A suction pad's carrier slides along the beam of a slab lifter and is locked at one of several holes. The part is the locking pin, drawn up by a knob and returned by a spring.

- Heights count from the face on which the lock's body is seated.
- Body: bore 12.2 mm from -15 to +14 mm, then 8.2 mm up to its top at +16.
- Beam: top face at -17 mm, wall 8 mm, holes 12 mm in diameter.
- Spring: 11.5 mm outside, 9.7 mm inside, in the wide bore above the pin's guide. Pressed solid, it is about 5 mm long.
- Knob: M6 thread, 12 mm deep. At rest it lies on the body's top.
- Side load: 480 N, if one pin alone holds a 500 kg slab that lies 80 mm off centre and hangs at 5.6°.
- Drawn up, the pin must clear the beam.
- Slurry runs over it, and nobody will oil it.
- 600 a year.

Every diameter has one task, and all are turned from one bar. Stainless 303 cuts freely and does not rust fast in its bore when slurry gets in.

The nose is 10 mm in diameter and reaches 22.5 mm below the seat, so it stands 5.5 mm deep in the beam's wall. The 480 N act about 4.4 mm below the body: 2.1 N m, or 21 MPa. Above it a 12 mm guide, 15 mm long, runs in the body with 0.2 mm of play.

Next comes a 9.3 mm step, 7 mm long. It passes through the spring but not through the 8.2 mm hole, so it ends the lift after 7 mm. By then the nose is 1.5 mm clear of the beam, and the spring still has 7 mm.

The 8 mm stem ends level with the body's top. The knob is tightened against its shoulder, and by resting on the body it sets how deep the nose goes. A groove at the root of the M6 thread lets the knob seat fully. Both ends are chamfered by 0.75 mm.

CAD program (CadQuery, mm):

```python
"""Slide index pin."""

import cadquery as cq

PLUNGER_H = 16
PLUNGER_LIFT = 7
PLUNGER_SEAT = 14
INDEX_NOSE_D, INDEX_GUIDE_D, INDEX_STOP_D, INDEX_STEM_D, INDEX_THREAD = 10, 12, 9.3, 8, 10
LONG_PLUNGER = (15, 22.5)
M6 = (6, 1)
RELIEF_W = 1.5
RELIEF_DEPTH = 0.75


def index_pin(guide, reach):
    """Nose, guide, the step that ends the lift, and the stem that the knob is tightened on"""
    steps = ((INDEX_NOSE_D, -reach, -guide), (INDEX_GUIDE_D, -guide, 0), (INDEX_STOP_D, 0, PLUNGER_SEAT - PLUNGER_LIFT),
             (INDEX_STEM_D, 0, PLUNGER_H), (M6[0], 0, PLUNGER_H + INDEX_THREAD))
    part = cq.Workplane("XY")
    for d, z0, z1 in steps:
        part = part.union(cq.Workplane("XY", origin=(0, 0, z0)).circle(d / 2).extrude(z1 - z0))
    part = part.faces("<Z or >Z").edges().chamfer(RELIEF_DEPTH)
    groove = (
        cq.Workplane("XY", origin=(0, 0, PLUNGER_H))
        .circle(INDEX_GUIDE_D / 2)
        .circle(M6[0] / 2 - RELIEF_DEPTH)
        .extrude(RELIEF_W)
    )
    return part.cut(groove)


result = index_pin(*LONG_PLUNGER)
```
